Each main-rotor blade of a spraying helicopter is twisted by a link. This arm joins the link's ball to the blade grip. Datum: the mast's axis on the blade's pitch axis. z runs outward along the blade, x toward the leading edge.

1. The grip has a flat at x = 18, at full width from z = 37 to 62 and tapering away inboard of that, with M4 threads at z = 44 and 55.
2. The ball's centre must lie at x = 38, z = 0, on the axis about which the rotor teeters.
3. The ball is 6 wide, with a 2 mm spacer on its outboard side. An M3 screw along z holds both.
4. The rotor head fills x = ±17 up to z = 28. At rest the arm is turned up by 4.5 degrees, the blade's pitch in hover. From there it turns 15 degrees each way past the head, so up to 19.5, and it teeters against the head by 3 degrees each way.
5. With the servos stalled, the link pushes or pulls square to x and z with 240 N.

Two per machine, 200 a year, outdoors.

The ball lies inboard of the grip, beside the rotor head, so the arm has to reach back round the head's corner. In side view it is a foot, a slanting neck and a short end, all 10 mm thick. That profile mills from a 7075 block in two set-ups.

The foot is 7 thick and lies 1 mm deep in a slot in the grip's flat. The neck starts at z = 32 and passes the head's corner with about 2.6 mm to spare at rest, and 1.0 when turned up to 19.5 degrees. Full teeter on top of that leaves about 0.5, so it still clears. The end face stops at z = 5, because half the ball and its spacer fill the last 5 mm. Its M3 thread is 9 deep.

The weakest section runs through the inner screw hole of the foot. There the load gives 240 × 44/106 = 100 MPa in bending, plus some twist, which 7075 bears well even when reversed at each servo stall. Corners in the neck have 6 mm radii.

The foot's two screws alone don't hold the stall load safely. It asks 240 × 55/11 = 1200 N of the inner one, and an M4 screw tightened to 4 kN grips by friction with only 600 to 800 N. On a plain flat the foot could slip in its 4.5 mm holes, which shifts the ball by up to 2.3 mm and the blade's pitch by 3.4 degrees. So the slot's flanks hold the foot, over 24 mm from z = 37 to 61. The load presses them with at most 240/24 + 6 × 240 × 49/24² = 132.5 N per mm of length. Where broken edges leave 0.7 mm of their height, that is 190 MPa, which 7075 bears. The foot is finished to 10 h8 and the slot to 10 H8. Their play of 0.044 mm at most lets the ball move by 0.09 mm, and the pitch by 0.14 degrees.

The grip's designer is asked for this slot: 10 H8 wide and 1 deep in the flat, open at its inboard end, and at full width up to z = 62, so that the round corners left by the cutter lie beyond the foot. The grip's M4 threads are then still 4.75 mm long. Until the grip has the slot, the arm must not be fitted: on the plain flat its ball would lie at x = 39, and friction alone would hold the foot.

The model, in build123d:

```python
"""Pitch arm. In the grip's frame. Its ball lies on the teeter axis, so that teeter neither moves the link nor changes the pitch."""

from build123d import *

X = Vector(1, 0, 0)
Z = Vector(0, 0, 1)
PITCH = {3: 0.5, 4: 0.7, 5: 0.8, 6: 1, 8: 1.25, 10: 1, 12: 1, 16: 1}  # from M10 they are fine threads, for fittings
CLEAR = {3: 3.4, 4: 4.5, 5: 5.5, 6: 6.6}
GRIP_FLAT = 18
ARM_R = 38
ARM_SCREWS = (44, 55)
ARM_SINK = 1  # how deep the foot lies in the grip's slot, which takes the link's load off the screws
EYE_W = 6
EYE_SPACER = 2
STAND_OFF = EYE_W / 2 + EYE_SPACER


def at(origin, z=Z, x=None):
    """A place whose own z and x point the given ways."""
    return Location(Plane(origin=Vector(origin), z_dir=z, x_dir=x))


def outline(points, plane=Plane.XY, radius=0):
    """A closed outline on a plane, with its corners rounded."""
    twice_area = sum(a[0] * b[1] - a[1] * b[0] for a, b in zip(points, [*points[1:], points[0]]))
    with BuildSketch(plane) as sketch:
        Polygon(*(points if twice_area > 0 else points[::-1]), align=None)
        if radius:
            fillet(sketch.vertices(), radius)
    return sketch.sketch


def turned(points, mode=Mode.ADD):
    """Revolves a half section (radius, z) about z."""
    return revolve(outline(points, Plane.XZ), Axis.Z, mode=mode)


def sink(places, points):
    """Cuts a turned hollow (radius, z below the face) at each place."""
    with BuildPart() as tool:
        turned(points)
    with Locations(*places):
        add(tool.part, mode=Mode.SUBTRACT)


def bored(places, d, depth, edge=0):
    """Flat-bottomed or through holes, with a lead-in."""
    mouth = [(d / 2 + edge, 0), (d / 2, -edge)] if edge else [(d / 2, 0)]
    sink(places, [(0, 0), *mouth, (d / 2, -depth), (0, -depth)])


def drilled(places, d, depth):
    """Blind holes that end in the drill's point."""
    sink(places, [(0, 0), (d / 2, 0), (d / 2, -depth), (0, -depth - 0.3 * d)])


def tapped(places, d, depth):
    """Blind threads; the core hole runs three pitches deeper."""
    bored(places, d, depth)
    drilled(places, d - PITCH[d], depth + 3 * PITCH[d])


seat, foot, end = GRIP_FLAT - ARM_SINK, GRIP_FLAT + 6, STAND_OFF
with BuildPart() as arm:
    with BuildSketch(Plane.XZ) as side:
        Polygon((seat, 61), (seat, 32), (ARM_R - 5, 17), (ARM_R - 5, end), (ARM_R + 5, end), (ARM_R + 5, 21), (foot, 37), (foot, 61), align=None)
        fillet([v for v in side.vertices() if round(v.Y) in (17, 21, 37)], 6)
    extrude(amount=5, both=True)  # the foot is 10 h8, for the slot
    bored([at((foot, 0, z), X) for z in ARM_SCREWS], CLEAR[4], foot - seat)
    tapped([at((ARM_R, 0, end), -Z)], 3, 9)

result = arm.part
```
